A small hub is wanted between the flexing cup of a strain-wave reducer and a robot's tool flange. Distances run from the cup's output face towards the tool.

The cup's boss is 27.2 mm across with an 11 mm bore and six 4.5 mm holes on a 19 mm circle. A ball bearing, 11 mm outside and 5 wide, stands 2 mm deep in that bore and 3 mm out of it; it must centre the cup on the hub. Round the hub sits a crossed roller bearing with a 25 mm bore, its inner ring from 2.1 to 10.1. The tool flange enters the same ring from the far side as far as 6.1, and has six M4 threads in line with the cup's holes.

The screws must lock cup, ring and flange together without play. Peak torque is 34 N m, either way. It runs in grease, within a 36 mm opening.

The same six screws have to join the parts and preload the ring, so the hub must not touch the tool flange. It is 5.6 mm long and ends 0.5 mm short of the flange's spigot. Tightening the screws then squeezes the ring between the hub's shoulder and the flange.

The shoulder is 30 mm across, which gives 2.5 mm of seat under the ring and 3 mm of air in the opening. In front of it the hub is ground to 24.985 mm, to slide into the ring.

A recess 3 mm deep, 0.01 mm under the bearing's size, grips the ball bearing that centres the cup. An 8.5 mm hole goes on through the middle.

The screw holes are 4.2 mm, tighter than usual, as only 0.9 mm of metal lies outside them. At 34 N m each screw place passes 34 / (6 × 0.0095) = 600 N. Friction carries it, and at a coefficient of 0.12 needs 600 / 0.12 = 5 kN from each screw. An M4 of class 12.9 gives 7 kN and one of 8.8 only 4 kN, so the screws are 12.9, and the joint's faces are wiped free of grease. Together they pull with 42 kN on a shoulder 2.1 mm thick, and shear it with 42,000 / (π × 25 × 2.1) = 255 MPa, a good reason for 42CrMo4, quenched and tempered. The hub is turned, drilled and ground.

The model, in build123d:

```python
"""Output hub. The cup's screws draw it and the tool flange against the two sides of the crossed rollers' inner ring.

z runs towards the tool, and the cup's output face lies on z = 69.4.
"""

import math
from dataclasses import dataclass
from build123d import *

ARM_LENGTH = 590
LEAD_IN = 0.5
SPOT = 2  # depth of a spot face in a casting
GRIP, SLIP = 0.01, 0.015  # on the diameter: how tight a pressed bearing ring sits, and how loose one that slides
END_FLOAT = 0.3  # beside a bearing that only steadies
SEAM = 1  # between castings that turn on each other
ZERO_PIN = 4  # the pin or key that joins the two sides of an axis at its zero
METRIC = {2: (0.4, 2.4, 3.8, 1.5), 3: (0.5, 3.4, 5.5, 2.5), 4: (0.7, 4.5, 7, 3), 5: (0.8, 5.5, 8.5, 4), 6: (1, 6.6, 10, 5),
          8: (1.25, 9, 13, 6), 10: (1.5, 11, 16, 8), 12: (1.75, 14, 18, 10)}
MOTOR_Y = 18  # faces of motors 2 and 3
JOINT_Y = 90  # middle of the shoulder and elbow seams
ARM_R2 = 110
ARM_R3 = 97
SEAM_R2, SEAM_R3 = 100, 92
ARM_FAR = 162
ARM_WALL = 8
ARM_DRAINS = (90, 135, 180, 225, 270), (90, 135)  # round each hub, where some pose brings it lowest
CAP_R = 78
CAP_TIP_R = 40
CAP_LENGTH = 135
HEAD_SPLIT = 75


def plane(origin, z, x=(1, 0, 0)):
    return Plane(origin=origin, x_dir=x, z_dir=z)


def far(y, x=0, z=0):
    """A plane that faces +y; its sketch coordinates are x and -z."""
    return plane((x, y, z), (0, 1, 0))


def turned_over(on):
    return plane(on.origin, -on.z_dir, on.x_dir)


def polar(r, angle, centre=(0, 0)):
    return centre[0] + r * math.cos(math.radians(angle)), centre[1] + r * math.sin(math.radians(angle))


def circle_of(d, count, start=0):
    return [polar(d / 2, start + 360 * k / count) for k in range(count)]


def corners_of(w, h, centre=(0, 0)):
    return [(centre[0] + a * w / 2, centre[1] + b * h / 2) for a, b in ((-1, -1), (1, -1), (1, 1), (-1, 1))]


def outline(points, on=Plane.XY):
    """A face through corners (x, y) or (x, y, radius); ("arc", x, y) is a point on an arc between its neighbours."""
    nodes = []
    for k, p in enumerate(points):
        if p[0] == "arc":
            nodes.append((Vector(*p[1:]), True))
        elif len(p) == 3 and p[2]:
            corner = Vector(*p[:2])
            a, b = ((Vector(*q[:2]) - corner).normalized() for q in (points[k - 1], points[(k + 1) % len(points)]))
            half = math.radians(a.get_angle(b)) / 2
            crown = corner + (a + b).normalized() * (p[2] / math.sin(half) - p[2])
            nodes += [(corner + a * (p[2] / math.tan(half)), False), (crown, True), (corner + b * (p[2] / math.tan(half)), False)]
        else:
            nodes.append((Vector(*p[:2]), False))
    edges = []
    for k, (start, on_arc) in enumerate(nodes):
        after, curved = nodes[(k + 1) % len(nodes)]
        if curved:
            edges.append(Edge.make_three_point_arc(start, after, nodes[(k + 2) % len(nodes)][0]))
        elif not on_arc and (after - start).length > 1e-6:
            edges.append(Edge.make_line(start, after))
    face = Face(Wire(edges))
    return on * (face if face.normal_at().Z > 0 else Face(Wire([e.reversed() for e in edges[::-1]])))


def oblong(w, h, r=0, centre=(0, 0), on=Plane.XY):
    return outline([(*p, r) for p in corners_of(w, h, centre)], on)


def spin(profile, on=Plane.XY, mode=Mode.ADD):
    """Revolves corners (r, z) about the plane's normal."""
    revolve(outline(profile, plane(on.origin, -on.y_dir, on.x_dir)), Axis(on.origin, on.z_dir), mode=mode)


@dataclass
class Holes:
    """Like holes that go into the plane "on". A sink (diameter, height) is the counterbore or spot face above it."""
    note: str
    on: Plane
    at: list
    d: float
    depth: float
    kind: str = "drill"  # or "tap", "ream"
    through: bool = False
    sink: tuple = None
    fine: float = None

    @property
    def pitch(self):
        return self.fine or METRIC[self.d][0]

    @property
    def drill(self):
        return round(self.d - self.pitch + 0.01, 1) if self.kind == "tap" else self.d - 0.2 if self.kind == "ream" else self.d

    @property
    def drill_depth(self):
        return self.depth + (0 if self.through or self.kind == "drill" else 3 * self.pitch if self.kind == "tap" else 1)

    def places(self, lift=0):
        return [self.on.location * Pos(*p, lift) for p in self.at]

    def from_behind(self):
        """The same through holes, seen from their other end."""
        return Holes(self.note, turned_over(self.on.offset(-self.depth)), [(x, -y) for x, y in self.at], self.d, self.depth, self.kind, True, fine=self.fine)

    def threads(self):
        return [{"male": False, "d": self.d, "pitch": self.pitch, "from": a.position, "to": b.position}
                for a, b in zip(self.places(), self.places(-self.depth)) if self.kind == "tap"]

    def cutters(self):
        r, core = self.d / 2, self.drill / 2
        top = [(0, self.sink[1]), (self.sink[0] / 2, self.sink[1]), (self.sink[0] / 2, 0), (r, 0)] if self.sink else [(0, 0), (r, 0)]
        point = [(core, -self.depth), (core, -self.drill_depth), (0, -self.drill_depth - 0.6 * core)]
        tool = Solid.revolve(outline(top + [(r, -self.depth)] + ([(0, -self.depth)] if self.through else point), Plane.XZ), 360, Axis.Z)
        return [place * tool for place in self.places()]


@dataclass
class Seat:
    """A stepped bore that goes into the plane "on": steps (diameter, depth), or (diameter, depth, "fit") with a lead-in."""
    note: str
    on: Plane
    steps: list

    def threads(self):
        return []

    def cutters(self):
        profile, mouth = [(0, 0)], 0
        for d, depth, *fit in self.steps:
            profile += [(d / 2 + LEAD_IN, -mouth), (d / 2, -mouth - LEAD_IN)] if fit else [(d / 2, -mouth)]
            profile.append((d / 2, -depth))
            mouth = depth
        return [self.on.location * Solid.revolve(outline(profile + [(0, -mouth)], Plane.XZ), 360, Axis.Z)]


@dataclass
class Slot:
    """A round-ended slot that goes into the plane "on", between two centres on its x."""
    note: str
    on: Plane
    ends: tuple
    width: float
    depth: float

    def places(self, lift=0):
        return [self.on.offset(lift).location]

    def threads(self):
        return []

    def cutters(self):
        a, b = self.ends
        return [Solid.extrude(oblong(abs(b - a) + self.width, self.width, self.width / 2, ((a + b) / 2, 0), self.on), -self.on.z_dir * self.depth)]


def clear(note, on, at, thread, depth, sink=None):
    """Through holes for screws of that thread."""
    return Holes(note, on, at, METRIC[thread][1], depth, through=True, sink=sink)


def machine(*features):
    for feature in features:
        add(feature.cutters(), mode=Mode.SUBTRACT)


def up(z):
    return Plane.XY.offset(z)


@dataclass
class Cycloid:
    """A two-stage cycloidal reducer, 121 to 1, in the frame of its motor."""
    pilot: float
    flange_d: float
    flange_t: float
    circle: float
    screw: int
    body: float
    out_d: float
    out_z: float
    out_circle: float
    out_screw: int
    crank_teeth: int
    face_ring: float  # bore of the O-ring in the carrier's face

    @property
    def case_holes(self):
        return circle_of(self.circle, 12)

    @property
    def out_holes(self):
        return [polar(self.out_circle / 2, group + a) for group in (60, 180, 300) for a in (-26, 0, 26)]

    @property
    def cranks(self):
        return circle_of(PINION_MODULE * (PINION_TEETH + self.crank_teeth), 3)


MAIN_CYCLOID = Cycloid(140, 176, 18, 160, 8, 144, 124, 112, 100, 10, 54, 80)
ELBOW_CYCLOID = Cycloid(118, 146, 14, 133, 6, 120, 105, 106, 84, 8, 45, 66)
CASE_Z = 66
OUT_PILOT = 4
OUT_PLATE = 15
PINION_MODULE = 1
PINION_TEETH = 18
ARM_HUBS = [far(MOTOR_Y), plane((ARM_LENGTH, MOTOR_Y, 0), (0, 1, 0), (-1, 0, 0))]  # the hubs of shoulder and elbow, in the arm's frame


@dataclass
class CupSet:
    """A strain-wave component set: its circular spline stands on z = 0, and its cup hangs toward -z."""
    outside: float
    width: float
    circle: float
    pitch_d: float
    depth: float  # to the output face
    boss: tuple  # diameter, thickness
    boss_screws: tuple  # circle, number, thread
    nose: tuple  # the bearing that stands in the boss's bore: it centres the cup, and carries the input shaft's end
    hub: tuple  # bore, diameter and length of the wave generator, whose hub points into the cup

    @property
    def holes(self):
        return circle_of(self.circle, 12, 15)

    @property
    def out_holes(self):
        circle, count, _ = self.boss_screws
        return circle_of(circle, count, 180 / count)

    @property
    def wave(self):
        """The two ends of the wave generator."""
        return self.width - END_FLOAT - self.hub[2], self.width - END_FLOAT


HEAD_SET = CupSet(60, 6.5, 54, 43.2, 21.4, (27.2, 3.6), (19, 6, 4), (5, 11, 5), (8, 18.8, 11.1))  # size 17; the boss's screws hold 47 N m
NOSE_SEAT = 3
HEAD_SPLINE_Z = 48
HEAD_CUP_Z = HEAD_SPLINE_Z + HEAD_SET.depth
HEAD_BEARING, HEAD_BEARING_Z, HEAD_SEAL = (25, 41, 8), 71.5, (30, 37, 4)  # crossed rollers, for 63 N m of tilt
ARM_CLIP = 15
ARM_CLIP_X = 126
ARM_CLIP_Y = 133
ARM_EARTH = (ARM_CLIP_X, -18)


def clip_reach(d):
    """From a P-clip's bundle to its screw."""
    return d / 2 + 5.5


def carrier_screws(drive, unit, grip=OUT_PLATE, sink=None):
    return clear("carrier screws", drive.offset(unit.out_z + grip), unit.out_holes, unit.out_screw, grip, sink)


CAP_SEATS = [hub.offset(ARM_FAR + 1 - MOTOR_Y) for hub in ARM_HUBS]
CAP_SCREWS = [polar(CAP_R - 5, a) for a in (-145, -75, 75, 145)] + [polar(CAP_TIP_R - 5, a, (CAP_LENGTH, 0)) for a in (-55, 55)]


def hub_seat(hub, unit):
    mouth = JOINT_Y + SEAM / 2 - MOTOR_Y
    heads = CASE_Z + unit.flange_t + unit.screw + 2
    return Seat("carrier seat", turned_over(hub.offset(mouth)),
                [(unit.flange_d + 4, heads - mouth), (unit.body + 4, unit.out_z - OUT_PILOT - mouth), (unit.out_d, unit.out_z - mouth, "fit")])


SUMP = (60, 6)  # the grease pocket in the middle of each hub
UPPER_ARM = {"earth": Holes("earth screw", ARM_HUBS[1].offset(ARM_CLIP_Y - MOTOR_Y), [ARM_EARTH], 5, 8, "tap")}
for name, hub, seat, unit in zip(("shoulder", "elbow"), ARM_HUBS, CAP_SEATS, (MAIN_CYCLOID, ELBOW_CYCLOID)):
    UPPER_ARM[f"{name} seat"] = hub_seat(hub, unit)
    UPPER_ARM[f"{name} carrier"] = carrier_screws(hub, unit)
    UPPER_ARM[f"{name} grease"] = Holes("grease outlet", hub.offset(unit.out_z + OUT_PLATE + SPOT), [(0, 0)], 8, OUT_PLATE + SPOT - SUMP[1], "tap", True, fine=1)
    UPPER_ARM[f"{name} cover"] = Holes("cover screws", seat, CAP_SCREWS, 4, ARM_WALL + 1, "tap", True)
    UPPER_ARM[f"{name} clip"] = Holes("cable clip", hub.offset(ARM_CLIP_Y - MOTOR_Y), [(ARM_CLIP_X, clip_reach(ARM_CLIP))], 5, 8, "tap")
for name, seam in (("shoulder", SEAM_R2), ("elbow", SEAM_R3)):
    UPPER_ARM[f"{name} zero"] = Slot("mastering groove", UPPER_ARM[f"{name} seat"].on, (seam - 6, seam + 16), ZERO_PIN, 3)
for name, hub, r, angles in zip(("shoulder", "elbow"), ARM_HUBS, (ARM_R2, ARM_R3), ARM_DRAINS):
    UPPER_ARM[f"{name} drains"] = Holes("drains", hub.offset(ARM_FAR - MOTOR_Y), [polar(r - ARM_WALL - 3.5, a) for a in angles], 6, ARM_WALL + 4, through=True)
OUTPUT_HUB = {"screws": Holes("output screws", up(HEAD_SPLIT), HEAD_SET.out_holes, 4.2, HEAD_SPLIT - HEAD_CUP_Z, through=True)}
OUTPUT_HUB_BORE = 8.5


def output_hub_profile():
    r, shoulder, nose = (HEAD_BEARING[0] - SLIP) / 2, HEAD_SEAL[0] / 2, (HEAD_SET.nose[1] - GRIP) / 2
    return [(nose + LEAD_IN, HEAD_CUP_Z), (shoulder - 1, HEAD_CUP_Z), (shoulder, HEAD_CUP_Z + 1), (shoulder, HEAD_BEARING_Z), (r, HEAD_BEARING_Z), (r, HEAD_SPLIT - 0.3),
            (r - 0.3, HEAD_SPLIT), (OUTPUT_HUB_BORE / 2, HEAD_SPLIT), (OUTPUT_HUB_BORE / 2, HEAD_CUP_Z + NOSE_SEAT), (nose, HEAD_CUP_Z + NOSE_SEAT), (nose, HEAD_CUP_Z + LEAD_IN)]


profile = output_hub_profile()
features = OUTPUT_HUB

with BuildPart() as piece:
    spin(profile)
    machine(*features.values())

result = piece.part
```
